The soft valve of a pool cleaner is pushed over a hard tube, and four pulses a second try to work it loose. We want a ring that keeps the rubber tight on the tube.

Sizes are from the valve's outlet end. The silicone has a groove round it from 7 to 14 mm, 32.4 mm across at its floor; the shoulders beside it are 35.2 mm. Its bore there is 26.4 mm before the tube goes in. The tube is 27 mm outside, with grooves 1.3 mm wide and 0.5 mm deep round it every 2.5 mm, and reaches 20 mm deep. Round it all is a sleeve with a 42.6 mm bore, and water should still get past.

Axial push on the joint is up to 55 N. The ring goes on by hand before the tube does, and it must not cut the rubber. Pool water, no sun. One per cleaner, 60,000 a year.

Rubber grips a tube, and stays in its grooves, only while something squeezes it. The silicone under the groove is 3.0 mm thick when free. A ring with a 31.7 mm bore leaves it 2.35 mm over the lands between the tube's grooves, a squeeze of about 20 % there, and the rubber bulges into the grooves.

The ring must not grow with time, so it is a closed hoop of acetal, 2.3 mm thick, and stays stiff in water. At 36.3 mm outside it leaves about 3 mm to the sleeve for the water.

It is 6.6 mm long in a 7 mm groove, so the shoulders keep it in place. Both ends of the bore are chamfered by 0.6 mm, to lead the soft rubber through without cutting it. The ring is injection moulded; bore and outside carry a slight draft.

The model, in build123d:

```python
"""Retaining ring.

z = 0 is the ring's inner end, 13.8 mm from the valve's outlet end, and z runs toward the outlet.
OUTLET_GROOVE is counted from the valve's other end, which is 145 mm from the outlet end.
"""

import math
from build123d import *

class Curve(tuple):
    """Points that a smooth closed outline runs through."""


OUTLET_GROOVE_R = 16.2
OUTLET_GROOVE = (131, 138)


def outline(corners, grow=0.0):
    """A closed outline through corners (x, y) or (x, y, radius), grown outward by grow."""
    points = [Vector(*c[:2]) for c in corners]
    hand = math.copysign(1, sum(a.cross(b).Z for a, b in zip(points, points[1:] + points[:1])))
    if isinstance(corners, Curve):
        curve, steps = Edge.make_spline(points, periodic=True), 3 * len(points)
        spots = [curve @ (k / steps) + (curve % (k / steps)).cross(Vector(0, 0, hand * grow)) for k in range(steps)]
        return Face(Wire([Edge.make_spline(spots, periodic=True, parameters=list(range(steps + 1)))]))
    turns = []
    for k, corner in enumerate(corners):
        come, go = (points[k] - points[k - 1]).normalized(), (points[(k + 1) % len(points)] - points[k]).normalized()
        angle = math.atan2(come.cross(go).Z, come.dot(go))
        out = (come + go).normalized().cross(Vector(0, 0, hand))
        side = math.copysign(1, angle * hand)
        radius = max(corner[2] + side * grow, 0.2) if len(corner) > 2 else 0
        tip, reach = points[k] + out * (grow / math.cos(angle / 2)), radius * abs(math.tan(angle / 2))
        turns.append((tip - come * reach, tip - out * (side * radius * (1 / math.cos(angle / 2) - 1)), tip + go * reach, radius))
    edges = []
    for (start, crown, end, radius), following in zip(turns, turns[1:] + turns[:1]):
        if radius:
            edges.append(Edge.make_three_point_arc(start, crown, end))
        edges.append(Edge.make_line(end, following[0]))
    return Face(Wire(edges))


def profile(corners):
    """A half section (radius, height) to revolve about z."""
    return Plane.XZ * outline(corners)


long, bore = OUTLET_GROOVE[1] - OUTLET_GROOVE[0] - 0.4, OUTLET_GROOVE_R - 0.35
with BuildPart() as ring:
    revolve(profile(((bore + 0.6, 0), (bore + 2.3, 0), (bore + 2.2, long), (bore + 0.6, long), (bore, long - 0.6), (bore + 0.08, 0.6))), Axis.Z)

result = ring.part
```
